- Head of the lift in a wafer tape stretcher. It rises through a 153 bore with a hot plate and the inner of two grip rings on top; a press brings the outer ring down over the inner one.
- Datum: stage axis and the top ends of four 16 mm guide rods at (±42, ±42), tapped M6.
- Rings 140/146 and 146/152, 6 high, rest at z 29.5.
- Hot plate, 139.6 × 8, its top flush with the rings. Under it: heater plate 136 × 10, then 6 mm of insulation. Four M4 screws on radius 61, the first at 28°; a 5 mm pin in the middle.
- Leads and sensors hang down within x ±22, y −65 to −15.
- A skirt, 145 inside and 148 outside, laps the lower end by 10. Four M3 button-head screws hold it, at −30°, 84°, 96° and 210°, z 3.
- Under the floor: a cable bracket on two M3 screws at (−29, −55) and (−36, −55), and an earth wire on an M4 screw at (37, −57).
- Below: a pulley hub, 26 across, top at z −7. The stage can overrun downward by about 4.2 (estimate).
- Load: 1,625 N down; plate at up to 80 °C.
- 60 a year.

The stage must hold the rings at one height and keep the heat in the plates above it. A cup does both: its rim carries the rings, and the heated stack stands inside. It is turned from 6061 and anodised.

- **Rim:** 150 outside leaves 1.5 all round in the 153 bore. The 141 pocket leaves 0.7 round the hot plate, which grows by only 139.6 × 23 × 10⁻⁶ × 60 ≈ 0.19 across.
- **Pocket:** the stack is 24 high and stands 6 above the rim, so the pocket is 18 deep.
- **Floor:** 13.5 thick. The rods enter it by 2 in close seats, bored in one set-up, and carry 1,625 / 4 ≈ 406 N each. A 50 × 54 window passes the leads.
- **Underside:** an overrun would leave 5 − 4.2 = 0.8 over the pulley hub. A relief of 30 × 2 makes that 2.8.
- **Foot:** stepped in to 144.7, so the skirt stays within the rim's diameter. Its screw heads, 1.65 high, reach 151.3 across and leave 0.85 in the bore.

The part in build123d (millimetres):

```python
"""Stage body. Here z = 0 is its underside, 2 below the top ends of the rods."""

import math
from build123d import *

def corners(x, y):
    return [(-x, -y), (-x, y), (x, -y), (x, y)]


def polar(r, angle):
    return r * math.cos(math.radians(angle)), r * math.sin(math.radians(angle))


def circle_of(r, count, start=0):
    return [polar(r, start + k * 360 / count) for k in range(count)]


PITCH = {3: 0.5, 4: 0.7, 5: 0.8, 6: 1, 8: 1.25, 10: 1.5, 12: 1.75}
CORE = {3: 2.5, 4: 3.3, 5: 4.2, 6: 5, 8: 6.8, 10: 8.5, 12: 10.2}
CLEAR = {3: 3.4, 4: 4.5, 5: 5.5, 6: 6.6, 8: 9}
COUNTERBORE = {3: 6.5, 4: 8, 5: 10, 6: 11, 8: 14.5}
SIDES = (-1, 1)
UP = (0, 0, 1)
DOWN = (0, 0, -1)
REAR = (0, 1, 0)
LEFT = (-1, 0, 0)
RIGHT = (1, 0, 0)
EDGE = 0.5  # the usual chamfer
CORNER = 6  # the radius in milled windows
TIGHT = 0.02  # a pressed pin's hole is reamed so much under the pin
DOWEL_D = 5
DOWEL_PRESS = DOWEL_D - TIGHT
DECK_TOP = 272
SEAT_BASE_H = 20
SEAT_H = 10
SEAT_Z = DECK_TOP + SEAT_BASE_H
SEAT_TOP = SEAT_Z + SEAT_H
RING_H = 6
STAGE_TOP = SEAT_TOP - 0.5
HOT_T = 8
HEATER_PLATE_T = 10
INSULATOR_T = 6
ROD_SEAT = (16.04, 2)
HEATER_PLATE_Z = STAGE_TOP - HOT_T - HEATER_PLATE_T
HEATER_PLATE_SCREWS = circle_of(61, 4, 28)
WIRE_WINDOW_AT, WIRE_WINDOW = (0, -39), (50, 54)
CABLE_BRACKET_AT = (-12, -60)
CABLE_BRACKET_HOLES = [(17, 5), (24, 5)]
CABLE_BRACKET_SCREWS = [(CABLE_BRACKET_AT[0] - x, CABLE_BRACKET_AT[1] + y) for x, y in CABLE_BRACKET_HOLES]
STAGE_EARTH = (37, -57)
STAGE_D, STAGE_POCKET, STAGE_Z = 150, 141, 264
PULLEY_RELIEF = (30, 2)  # over the hub of the screw's pulley
STAGE_H, STAGE_FLOOR, STAGE_EDGE = STAGE_TOP - RING_H - STAGE_Z, HEATER_PLATE_Z - INSULATOR_T - STAGE_Z, 1
SKIRT_BORE = 145
SKIRT_LAP = 10
SKIRT_SEAM = 90
SKIRT_SEAT, SKIRT_SCREWS = SKIRT_BORE - 0.3, [SKIRT_SEAM + s * turn for s in SIDES for turn in (6, 120)]
RODS = corners(42, 42)
HANGS = (Align.CENTER, Align.CENTER, Align.MAX)


def at(x, y, z, out=UP):
    return Plane((x, y, z), x_dir=REAR if out[0] else LEFT if out == REAR else RIGHT, z_dir=out).location


def level(points, z, out=UP):
    return [at(x, y, z, out) for x, y in points]


def radial(r, z, angles, way=1):
    return [Rot(0, 0, a) * at(r, 0, z, (way, 0, 0)) for a in angles]


def drill(places, d, deep):
    with Locations(*places):
        Cylinder(d / 2, deep, align=HANGS, mode=Mode.SUBTRACT)


def tap_blind(places, size, deep):
    drill(places, size, deep)
    drill(places, CORE[size], deep + 3 * PITCH[size])


def sink(size):
    """Depth of the counterbore for a socket cap screw."""
    return size + 0.3


def counterbore(places, size, through):
    drill(places, CLEAR[size], through)
    drill(places, COUNTERBORE[size], sink(size))


def half_section(*points):
    """The section of a turned piece, from (radius, height) points."""
    with BuildSketch(Plane.XZ) as section:
        Polygon(*points, align=None)
    return section.sketch


def near(shapes, *points):
    return [shapes.sort_by_distance(point)[0] for point in points]


rim, foot, wall = STAGE_D / 2, SKIRT_SEAT / 2, STAGE_POCKET / 2
with BuildPart() as body:
    revolve(half_section((0, 0), (foot, 0), (foot, SKIRT_LAP), (rim, SKIRT_LAP), (rim, STAGE_H), (wall, STAGE_H), (wall, STAGE_FLOOR), (0, STAGE_FLOOR)), Axis.Z)
    fillet(near(body.edges(), (-rim, 0, STAGE_H)), STAGE_EDGE)
    chamfer(near(body.edges(), (-foot, 0, 0), (-rim, 0, SKIRT_LAP)), EDGE)
    with BuildSketch():
        with Locations(WIRE_WINDOW_AT):
            RectangleRounded(*WIRE_WINDOW, CORNER)
    extrude(amount=STAGE_FLOOR, mode=Mode.SUBTRACT)
    counterbore(level(RODS, STAGE_FLOOR), 6, STAGE_FLOOR)
    drill(level(RODS, 0, DOWN), *ROD_SEAT)
    drill([at(0, 0, 0, DOWN)], *PULLEY_RELIEF)
    drill([at(0, 0, STAGE_FLOOR)], DOWEL_PRESS, STAGE_FLOOR)
    drill(level(HEATER_PLATE_SCREWS + [STAGE_EARTH], STAGE_FLOOR), 4, STAGE_FLOOR)
    drill(level(CABLE_BRACKET_SCREWS, STAGE_FLOOR), 3, STAGE_FLOOR)
    tap_blind(radial(foot, SKIRT_LAP / 2, SKIRT_SCREWS), 3, 6)

result = body.part
```
